When a ride-on floor machine hits a wall, the steel band behind its bumper has to pass the push on to the side rails, and this piece links band and rail on each side. The band's outer face and the rail's inner face stand upright and parallel, 10 mm apart; measured from the level of the frame's floor plate, the band is 92 mm high, and at that level the two overlap by 43 mm fore and aft. A 300 kg machine stopping from 1.1 m/s within 30 mm puts about 3.0 kN rearward on each side; both neighbours are mild steel, the frame is painted, and we need 800 a year.

The gap is 10 mm, which is a stock thickness of flat bar, so I saw 40 × 10 mm bar to 80 mm and stand it upright between the faces. Nothing else has to be cut or bent. The 40 mm side uses nearly all of the 43 mm overlap, and 80 mm of height leaves 12 mm of the band free above.

Mild steel S235 welds to both neighbours. With an upright seam along each long edge and a 3 mm throat, 3,000 N over 2 × 80 × 3 mm is 6.3 MPa. The strength is ample; the height is there to keep the band from twisting against the rail. The corners stay square, as the saw leaves them, and the piece is painted with the frame.

The part in build123d (millimetres):

```python
"""Band tie."""

import functools
import math
from build123d import *

RAIL_X = 268  # outer face of the frame
CAVE_HALF = 254
PLATE = 4
RAIL_IN = RAIL_X - PLATE
BAND_TIE = (40, 80)
ADD = Mode.ADD
Z = Vector(0, 0, 1)


def level(z):
    return Plane.XY.offset(z)


def outline(*corners, inset=0):
    """A face through corners (u, v) or (u, v, radius). With inset, every side and round moves in by so much."""
    points = [Vector(c[0], c[1]) for c in corners]
    turn = math.copysign(1, sum(a.cross(b).Z for a, b in zip(points, points[1:] + points[:1])))
    runs = []
    for k, corner in enumerate(corners):
        a, b = (points[k] - points[k - 1]).normalized(), (points[(k + 1) % len(points)] - points[k]).normalized()
        at = points[k] + Z.cross(a + b) * (turn * inset / (1 + a.dot(b)))
        radius = corner[2] - inset * turn * math.copysign(1, a.cross(b).Z) if any(corner[2:]) else 0
        half = math.radians(a.get_angle(b)) / 2
        crown = at + (b - a).normalized() * radius * (1 / math.cos(half) - 1)
        runs.append([at - a * radius * math.tan(half), crown, at + b * radius * math.tan(half)] if radius > 0 else [at])
    edges = []
    for run, after in zip(runs, runs[1:] + runs[:1]):
        edges += [Edge.make_three_point_arc(*run)] if len(run) > 1 else []
        edges += [Edge.make_line(run[-1], after[0])] if (run[-1] - after[0]).length > 1e-6 else []
    return Face(Wire(edges))


def oblong(u0, u1, v0, v1, radius=0, inset=0):
    return outline(*((u, v, radius)[: 3 if radius else 2] for u, v in ((u0, v0), (u1, v0), (u1, v1), (u0, v1))), inset=inset)


def pad(plane, face, length, mode=ADD):
    """Extrudes a face from its sketch plane."""
    extrude(plane * face, length, dir=plane.z_dir, mode=mode)


def block(x0, x1, y0, y1, z0, z1, radius=0, mode=ADD):
    pad(level(z0), oblong(x0, x1, y0, y1, radius), z1 - z0, mode)


@functools.cache
def make_band_tie():
    """Flat bar, between the nose band and a rail."""
    with BuildPart() as part:
        block((CAVE_HALF - RAIL_IN) / 2, (RAIL_IN - CAVE_HALF) / 2, -BAND_TIE[0] / 2, BAND_TIE[0] / 2, 0, BAND_TIE[1])
    return part.part


result = make_band_tie()
```
